Design the rear leg of the welded frame that carries the upper half of an indoor guide robot. There are two per robot, 2,000 a year.

Measure from the floor and the robot's centre, x to the rear. The leg starts on top of a horizontal foot plate at x = 120, y = 98, z = 84 mm. A 7 mm hole in the foot plate, under the middle of the leg, vents the tube during welding and coating. It ends under a horizontal waist plate at x = 42, y = 62, z = 740 mm. On the way it passes through a 3 mm deck whose underside is at z = 290 mm, and it is joined there too. The other leg of the pair is placed symmetrically across the robot.

A visitor's push of 50 N at the head, together with the weight above, loads one leg with up to 300 N along its length. A quarter of the push, 12.5 N, acts across it. Cable bundles will be tied to it.

The ends are 656 mm apart in height and 86 mm apart in plan. The leg is therefore 662 mm long and leans 7.5 degrees. Both plates are level, so the two end cuts are parallel mitres of 7.5 degrees: one saw setting and no bending.

I use 22 x 2 mm round tube in S235, which welds readily to the plates. One piece runs through the deck, so the tube needs no joint there; it is only welded to the deck round its outside.

Between deck and waist plate, 447 mm are free. The side load bends the tube by 12.5 N x 447 mm/2 = 2.8 N m, or 4.9 MPa on its 577 mm³. The 300 N along it add 2.4 MPa. Sway over that length is below 0.1 mm, so the screen above does not feel loose. The round outside also suits cable ties. The leg is powder coated with the finished frame.

The model, in CadQuery:

```python
"""Rear leg, drawn along its own axis: the origin is the middle of its lower end, +Z runs up the tube and +X is the side to which it leans."""

import math
import cadquery as cq

CHASSIS_TOP = 78
LEG_D = 22
LEG_WALL = 2
FOOT_T = 6
FRONT_LEG, REAR_LEG = ((-48, 98), (-78, 62)), ((120, 98), (42, 62))  # foot and top
WAIST_Z = 740
SIDES = (-1, 1)  # left, right


def tan(degrees):
    return math.tan(math.radians(degrees))


def leg_ends():
    return [(cq.Vector(foot[0], side * foot[1], CHASSIS_TOP + FOOT_T), cq.Vector(top[0], side * top[1], WAIST_Z)) for foot, top in (FRONT_LEG, REAR_LEG) for side in SIDES]


def leg_cut(k):
    """The length of a leg and the mitre of its ends."""
    foot, top = leg_ends()[k]
    return (top - foot).Length, math.degrees((top - foot).getAngle(cq.Vector(0, 0, 1)))


def mitred_tube(d, wall, length, start, end):
    mitred = (
        cq.Workplane("XZ")
        .polyline([(-d, -d * tan(start)), (d, d * tan(start)), (d, length + d * tan(end)), (-d, length - d * tan(end))])
        .close()
        .extrude(d, both=True)
    )
    return (
        cq.Workplane("XY", origin=(0, 0, -d))
        .circle(d / 2)
        .circle(d / 2 - wall)
        .extrude(length + 2 * d)
        .intersect(mitred)
    )


length, mitre = leg_cut(2)

result = mitred_tube(LEG_D, LEG_WALL, length, mitre, mitre)
```
